Two ceramic sensor tubes stand parallel, 16.8 mm apart, and pass loosely through the tantalum rear plate of a vacuum furnace, one of them on the furnace's axis. One part per furnace, 200 a year, must fix the height of both, because that sets where their temperature sensors sit; it is fixed to the plate's back face and fitted after the tubes are in place. The axial tube is 3 mm across with a groove down to 2.5 mm, the other 2.4 mm with a groove down to 1.9 mm; both grooves are 1.1 mm wide and start level with the plate's back face, to within 0.05 mm. The tubes weigh about 5 g together, the furnace is 40.5 mm across, and a 5 mm support rod stands 10 mm to one side of the line through the tubes.

Both tubes are already in place when this part goes on, so it can't be a plate with closed holes. It is a flat fork with two slots open to the same side, and slides sideways into both grooves at once.

It is laser-cut from 1 mm tantalum sheet, which welds to the tantalum plate and stands the heat in vacuum. In a 1.1 mm groove, 1 mm leaves 0.1 mm of play in height, so the fork goes in without forcing the ceramic.

The slots are 2.6 and 2.0 mm wide, each 0.1 mm over the core of its groove, and catch 0.2 mm of the full tube on each side. That is enough for tubes of 5 g.

The fork is 22.2 mm long and 5.5 mm wide. At least 2.7 mm of metal is left behind each slot, its outer end stays within the furnace's diameter, and its back edge stops about 3.5 mm short of the support rod.

CAD program (CadQuery, mm):

```python
"""Sensor keeper. A fork that enters the grooves of both sensor tubes and is welded to the rear plate: it fixes the junctions' depth."""

import cadquery as cq

REAR_PLATE_T = 1
MAIN_TUBE_D = 3
LIP_TUBE_D = 2.4
TUBE_PLAY = 0.1
LIP_TC_R = 16.8
KEEPER_W, KEEPER_END, KEEPER_GROOVE = 5.5, 2.7, 0.25


def keeper_outline():
    edge, left, right = MAIN_TUBE_D / 2, -KEEPER_END, LIP_TC_R + KEEPER_END
    corners = [(left, edge), (left, edge - KEEPER_W), (right, edge - KEEPER_W), (right, edge)]
    for x, d in ((LIP_TC_R, LIP_TUBE_D), (0, MAIN_TUBE_D)):
        half = (d + TUBE_PLAY) / 2 - KEEPER_GROOVE
        corners += [(x + half, edge), (x + half, -half), (x - half, -half), (x - half, edge)]
    return corners


result = cq.Workplane("XY").polyline(keeper_outline()).close().extrude(REAR_PLATE_T)
```
